A grinder's crank slides onto the flatted tail of its auger, and this screw keeps it there. The user takes it out at every wash, with bare, often wet fingers.

Measured from the crank hub's outer face:
- the tail's end lies 1 mm inside the hub;
- the tail is tapped M6 × 1, 12 mm deep, in a hole 14 mm deep;
- the hub's hole is 15 mm round, cut by two flats 11.5 mm apart, and the flat face around it is about 21 mm across.

The screw must pull the hub firmly against the tail's shoulders, but carries none of the crank's torque. The crank turns clockwise seen from the screw's side, and steady cranking must not loosen it. Splashes, washing and oil are normal. Yearly need: 50,000.

Fingers need a lever, so the head is an upright oval eye, about 22 mm wide, made of 3.8 mm round section. An eye and collar in one piece suit drop forging in mild steel; the collar is then faced, the thread cut and the whole screw tinned, thread included, since bare steel would rust at the first wash.

The collar is 19 mm across and 3.5 mm thick. It spans the 15 mm hole with 2 mm to spare all round and stays on the hub's flat face. The shank is 11 mm long, so 10 mm enters the tail and it cannot bottom in the hole. A relief 2 mm long and 4.6 mm across lets the thread run out before the collar, so the collar seats fully.

An ordinary right-hand thread is right here: clockwise cranking drags the collar in its tightening direction.

The model, in FreeCAD:

```python
"""Crank screw. It draws the hub against the auger's shoulders; cranking forward tightens it."""

import FreeCAD as App
import Part
from FreeCAD import Vector

EYE_COLLAR_D = 19
EYE_COLLAR_T = 3.5
EYE_NECK_D = 12
EYE = (9, 4.8)
EYE_WIRE = 3.8
EYE_Z = 11.8
EYE_M, EYE_PITCH, EYE_THREAD_L, EYE_RELIEF = 6, 1, 11, (4.6, 2)


def turned(points):
    """A solid of revolution about Z from (radius, z) points."""
    side = Part.makePolygon([Vector(x, 0, z) for x, z in points + points[:1]])
    return Part.Face(side).revolve(Vector(0, 0, 0), Vector(0, 0, 1), 360)


def eye_head():
    center = Vector(0, 0, EYE_Z)
    oval = Part.Ellipse(center + Vector(EYE[0], 0, 0), center + Vector(0, 0, EYE[1]), center)
    wire = Part.makeCircle(EYE_WIRE / 2, Vector(EYE[0], 0, EYE_Z), Vector(0, 0, 1))
    eye = Part.Wire(oval.toShape()).makePipeShell([Part.Wire(wire)], True, False)
    rim, neck = (EYE_COLLAR_D / 2, EYE_COLLAR_T - 0.5), (EYE_NECK_D / 2 - 0.5, EYE_Z - EYE[1] - 0.8)
    collar = turned([
        (0, 0), (EYE_COLLAR_D / 2, 0), rim, (EYE_NECK_D / 2, EYE_COLLAR_T + 0.3),
        neck, (0, EYE_Z - EYE[1] + 0.4),
    ])
    edges = [
        e for e in collar.Edges
        if isinstance(e.Curve, Part.Circle)
        and min(abs(e.Curve.Center.z - z) for z in (rim[1], neck[1])) < 1e-4
    ]
    collar = collar.makeFillet(1.5, edges)
    return eye.fuse(collar)


r, w = EYE_RELIEF[0] / 2, EYE_RELIEF[1]
c = 0.7 * EYE_PITCH
thread = turned([
    (0, 0), (0, -EYE_THREAD_L), (EYE_M / 2 - c, -EYE_THREAD_L), (EYE_M / 2, -EYE_THREAD_L + c),
    (EYE_M / 2, -w), (r, -w), (r, 0),
])

result = eye_head().fuse(thread).removeSplitter()
Part.show(result)
```
